- Housing and base of a glue head's vertical slide; it rides sideways, so mass counts.
- Datum: u up from the lower end, v left from the centre, w forward from the belt channel's floor.
- Carrier behind, at w −5: M4 at u 91 and 191, v ±38.3; 4 mm dowels at v 0. Its belt screws, at u 144.9, v ±13.5, must stay reachable.
- MGN12 rails, 195 mm long from u 50, v ±28, feet at w 5.
- NEMA 23 motor behind: shaft at u 251, flange at w −5. Hood: M4 at u 222.5 and 271, v ±41.
- Idler: M4 at u 8 and 25, v ±8.5. Stops: M4 at u 43.5 and 260.5, v −38.3.
- Sensor: M3 at u 261.5, v 32 and 39; lead exit at u 283, v 33.
- End caps at u 0 and 291: M4 at v ±44, w 0.5.
- Cover: v ±41, w 30 to 32; moving webs at v ±42 to ±45.
- Thrust to 188 N; 300 yearly.

A slide base with side walls and front lips is one open section, so I extrude it in 6063-T6 instead of screwing walls to a plate. Rail seats and their holes are then milled in one set-up.

The section is 104 mm wide and 37 mm deep. Metal goes where screws need it: 11 mm beside the belt channel, 5 mm under it, but only 3 mm in the walls. That makes about 1,100 mm² x 291 mm, or 0.87 kg before holes.

The lips end at v ±46. Beside the cover they leave 5 mm slots, which give the 3 mm webs 1 mm on each side.

The seats are milled 1 mm deep; one rail lies against its shoulder. The screws to carrier and hood are counterbored, so their heads stay below the slide. Two 7.5 mm holes in the channel's floor let the belt screws behind come out with the housing in place. The motor's pilot is bored from the back.

The part in FreeCAD (millimetres):

```python
"""Z body, lying on its back: X, Y and Z are u, v and w, so its upper end points to +X."""

import FreeCAD as App
import Part
from FreeCAD import Vector
import math

PITCH = {4: 0.7}
CLEAR = {4: 4.5}
COUNTERBORE = {4: (7.5, 4.5)}
LEAD_IN, RUN_OUT = 0.5, 3  # a tap's run-out is in pitches
SLIP = 0.03
MOTOR_HOLES = 47.14
MOTOR_PILOT = 38.1
RAIL_W = 12
RAIL_PITCH = 25
RAIL_END = 10
WALL = 4
TOP_Z = 498
BEAM_H = 102
BEAM_Z = TOP_Z - BEAM_H / 2
LEAD_HOLE = 10.5
BUSH_HEAD = 12
FLOOR, CHANNEL, RAIL_V, SEAT_EDGE, SHOULDER = 5, 18, 28, 42.5, 1
HTD = {"wheel_d": 18.34, "back": 1.2}
Z_STAGE = {"seat": 5, "idler": 51, "motor": 251, "rail_from": 50, "rail_l": 195,
           "low": 102, "travel": 100, "length": 72, "home": 1}
CLAMP_V = -6.5
CLAMP_SCREWS = [(-13.5, CLAMP_V), (13.5, CLAMP_V)]
LOCK_U = -26
LOCK_V = 8.5
JACK_U = -43
OVERTRAVEL = 3
BUFFER_L = 8
EDGE_V = 38.3
END_STOP_SCREW = 11.5
SENSOR_V = 35.5
SENSOR_U = 15.5
SENSOR_HOLES = [(8, -3.5), (8, 3.5)]
ARM_V = 50
Z_LOW = 306
Z_L = 291
Z_W = 104
Z_FRONT, Z_WALL = 32, 3
Z_LIP_V = 46
Z_PORTS = [(-44, 0.5), (44, 0.5)]
Z_MOUNT_U = [BEAM_Z + v - Z_LOW for v in (-ARM_V, ARM_V)]
Z_LEAD_U = 283
HOOD_PORTS = [(u, v) for u in (-28.5, 20) for v in (-41, 41)]
AXES = {"X": Vector(1, 0, 0), "Y": Vector(0, 1, 0), "Z": Vector(0, 0, 1)}


def normal(side):
    return AXES[side[1]] * (1 if side[0] == "+" else -1)


def on(side, level, spot):
    """The point of a face that looks to side; spot holds the other two coordinates in the order x, y, z."""
    a, b = spot
    return {"X": Vector(level, a, b), "Y": Vector(a, level, b), "Z": Vector(a, b, level)}[side[1]]


def grid(a, b, at=(0, 0)):
    return [(at[0] + i * a / 2, at[1] + j * b / 2) for i in (-1, 1) for j in (-1, 1)]


def both_sides(half):
    """A whole outline from its right half."""
    return half + [(-c[0], *c[1:]) for c in reversed(half)]


def profile(corners):
    """A face across X, from an outline of corners (y, z) or (y, z, radius)."""
    turns = []
    for before, corner, after in zip(corners[-1:] + corners[:-1], corners, corners[1:] + corners[:1]):
        c = Vector(0, *corner[:2])
        if len(corner) < 3:
            turns.append((c,))
            continue
        a = (Vector(0, *before[:2]) - c).normalize()
        b = (Vector(0, *after[:2]) - c).normalize()
        half = a.getAngle(b) / 2
        leg = corner[2] / math.tan(half)
        middle = c + (a + b).normalize() * (corner[2] * (1 / math.sin(half) - 1))
        turns.append((c + a * leg, middle, c + b * leg))
    edges = []
    for turn, following in zip(turns, turns[1:] + turns[:1]):
        if len(turn) == 3:
            edges.append(Part.Arc(*turn).toShape())
        edges.append(Part.LineSegment(turn[-1], following[0]).toShape())
    return Part.Face(Part.Wire(edges))


def drill(body, side, level, spots, d, depth, mouth=0):
    """Cuts round holes into a face; mouth is the diameter of a 90 degree countersink."""
    inward = normal(side) * -1
    for spot in spots:
        point = on(side, level, spot)
        body = body.cut(Part.makeCylinder(d / 2, depth, point, inward))
        if mouth:
            body = body.cut(Part.makeCone(mouth / 2, d / 2, (mouth - d) / 2, point, inward))
    return body


def tap(body, side, level, spots, m, depth, blind=False):
    body = drill(body, side, level, spots, m, depth)
    if blind:
        body = drill(body, side, level, spots, m - PITCH[m], depth + RUN_OUT * PITCH[m])
    return body


def counterbore(body, side, level, spots, m, depth):
    body = drill(body, side, level, spots, CLEAR[m], depth)
    return drill(body, side, level, spots, *COUNTERBORE[m])


def ream(body, side, level, spots, d, depth):
    return drill(body, side, level, spots, d, depth, d + 2 * LEAD_IN)


def rail_screws(stage):
    holes = list(range(RAIL_END, stage["rail_l"], RAIL_PITCH))
    return [(stage["rail_from"] + u, v) for v in (-RAIL_V, RAIL_V) for u in holes[:-1:2] + holes[-1:]]


def end_stop_screws(stage):
    reach = stage["length"] / 2 + OVERTRAVEL + BUFFER_L + END_STOP_SCREW
    return [(u, -stage["home"] * EDGE_V) for u in (stage["low"] - reach, stage["low"] + stage["travel"] + reach)]


def sensor_at(stage):
    end = stage["low"] + stage["travel"] * (stage["home"] > 0)
    return end + stage["home"] * (stage["length"] / 2 + SENSOR_U), stage["home"] * SENSOR_V


def belt_back(belt):
    return belt["wheel_d"] / 2 + belt["back"]


def seat_edges():
    """The first rail lies against its shoulder; the second has room to be set parallel."""
    shoulder = RAIL_V - RAIL_W / 2
    return [(shoulder, SEAT_EDGE), (-SEAT_EDGE, -shoulder + 0.5)]


def machine_bed(body, stage, start, end, seat_t, motor_t):
    """Rail seats, and the holes for rails, end stops, sensor, tensioner and motor."""
    seat, motor = stage["seat"], stage["motor"]
    for v0, v1 in seat_edges():
        body = body.cut(Part.makeBox(end - start, v1 - v0, SHOULDER, Vector(start, v0, seat)))
    u, v = sensor_at(stage)
    sensor_screws = [(u + stage["home"] * a, v + b) for a, b in SENSOR_HOLES]
    body = tap(body, "+Z", seat, rail_screws(stage) + sensor_screws, 3, seat_t)
    body = tap(body, "+Z", seat, end_stop_screws(stage), 4, seat_t)
    body = tap(body, "+Z", 0, [(stage["idler"] + a, b) for a in (LOCK_U, JACK_U) for b in (-LOCK_V, LOCK_V)], 4, FLOOR)
    body = drill(body, "-Z", -FLOOR, [(motor, 0)], MOTOR_PILOT, FLOOR + 0.5, MOTOR_PILOT + 2 * LEAD_IN)
    return tap(body, "-Z", -FLOOR, grid(MOTOR_HOLES, MOTOR_HOLES, (motor, 0)), 4, motor_t)


def clamp_screws(belt):
    return [(u, belt_back(belt) + v) for u, v in CLAMP_SCREWS]


Z_SECTION = both_sides([(Z_W / 2, -FLOOR, 1), (Z_W / 2, Z_FRONT, 2), (Z_LIP_V, Z_FRONT), (Z_LIP_V, Z_FRONT - Z_WALL), (Z_W / 2 - Z_WALL, Z_FRONT - Z_WALL),
                        (Z_W / 2 - Z_WALL, Z_STAGE["seat"] + SHOULDER, 2), (CHANNEL, Z_STAGE["seat"] + SHOULDER), (CHANNEL, 0)])
Z_MOUNT_SCREWS = [(u, v) for u in Z_MOUNT_U for v in (-EDGE_V, EDGE_V)]
Z_LEAD = (Z_LEAD_U, SENSOR_V - 2.5)
Z_HOOD_SCREWS = [(Z_STAGE["motor"] + u, v) for u, v in HOOD_PORTS]


def make_z_body():
    seat = Z_STAGE["seat"]
    thick = seat + FLOOR
    body = profile(Z_SECTION).extrude(Vector(Z_L, 0, 0))
    body = machine_bed(body, Z_STAGE, 0, Z_L, thick, thick + SHOULDER)
    body = counterbore(body, "+Z", seat, Z_MOUNT_SCREWS, 4, thick)
    body = counterbore(body, "+Z", seat + SHOULDER, Z_HOOD_SCREWS, 4, thick + SHOULDER)
    body = ream(body, "-Z", -FLOOR, [(u, 0) for u in Z_MOUNT_U], 4 + SLIP, FLOOR)
    body = drill(body, "+Z", seat, [Z_LEAD], LEAD_HOLE, thick)
    body = drill(body, "+Z", seat, [Z_LEAD], BUSH_HEAD, thick - WALL)
    body = drill(body, "+Z", 0, [(BEAM_Z - Z_LOW + v, u) for u, v in clamp_screws(HTD)], 7.5, FLOOR)  # the X belt clamp's screws come out through these
    for side, level in (("-X", 0), ("+X", Z_L)):
        body = tap(body, side, level, Z_PORTS, 4, 9, blind=True)
    return body.removeSplitter()


result = make_z_body()
Part.show(result)
```
